Chips and hands must be kept out of a router's beam from above and behind. Inside run a ball screw and a drag chain. The front stays open for the carriage.

Datum: top and front of the beam's upper tube, which is 63.5 square. Along its top are four M5 threaded inserts at 210 pitch, 12 behind the front, with heads 0.6 proud. The lower tube's rear face is 152.4 behind the front, from 229 to 280 below the top. It has four M5 threads at the same pitch, 264 down. End plates stand 810 apart.

The chain reaches 130 behind the front. The carriage's back passes 33 in front of the datum, and its own cover 65 above. There is no load except a hand leaning on it. Technicians remove it to reach the chain. Quantity: 60 a year.

Only the top and back need closing, and the two tubes offer a screw face at each. One sheet with a single bend does it, laser-cut from 1.21 DC01 and powder coated.

The top runs 155 deep and lies on the insert heads. The back drops 273 along the lower tube's rear face and ends below its screws. This leaves over 20 between chain and sheet. The front edge stands 3 in front of the tube, well short of the carriage.

At 808 long it has 1 mm to each end plate, enough for the coating and for lifting it off. The eight holes are 6.6 for M5, because a bend and two welded tubes never agree exactly. The bend itself stiffens the long edge between the two rows of screws.

CAD program (OpenSCAD, mm):

```openscad
// Beam cover. Its inner corner lies on the y axis.

$fn = 96;
eps = 0.01;

THIN = 1.21;
RIVET_HEAD = 0.6;
BEAM_L = 810;
BEAM_FRONT = 45;
BEAM_TOP = 1265;
LOWER_TUBE_DEPTH = 152.4;
BEAM_REAR = BEAM_FRONT + LOWER_TUBE_DEPTH;
BEAM_COVER_FRONT = 42;
BEAM_COVER_LOW = 993;
BEAM_SCREW_PITCH = 210;
BEAM_SCREW_X = 57;
BEAM_SCREW_Z = 1001;
SCREW_HOLE = 6.6;

rear = BEAM_REAR;
top = BEAM_TOP + RIVET_HEAD;
deep = rear - BEAM_COVER_FRONT;
high = top - BEAM_COVER_LOW;

function row(pitch, count) = [for (k = [0 : count - 1]) pitch * (k - (count - 1) / 2)];

// Quarter circle about c, from angle a to angle b.
function arc(c, r, a, b, steps = $fn / 4) =
    [for (i = [0 : steps]) let (w = a + (b - a) * i / steps) c + r * [cos(w), sin(w)]];

// Section of a bent strip: its inner faces run along the axes, with the metal outside.
module bent(deep, high, t) {
    centre = [-t, -t];
    polygon(concat(
        [[-deep, 0]],
        arc(centre, t, 90, 0),
        [[0, -high], [t, -high]],
        arc(centre, 2 * t, 0, 90),
        [[-deep, t]]
    ));
}

// Hole up through a sheet that lies on the xy plane.
module drill(d, depth) {
    translate([0, 0, -eps])
        cylinder(d = d, h = depth + 2 * eps);
}

difference() {
    rotate([90, 0, 0])
        linear_extrude(height = BEAM_L - 2, center = true)
            bent(deep, high, THIN);

    for (y = row(BEAM_SCREW_PITCH, 4)) {
        translate([BEAM_SCREW_X - rear, y, 0])
            drill(SCREW_HOLE, THIN);
        translate([0, y, BEAM_SCREW_Z - top])
            rotate([0, 90, 0])
                drill(SCREW_HOLE, THIN);
    }
}
```
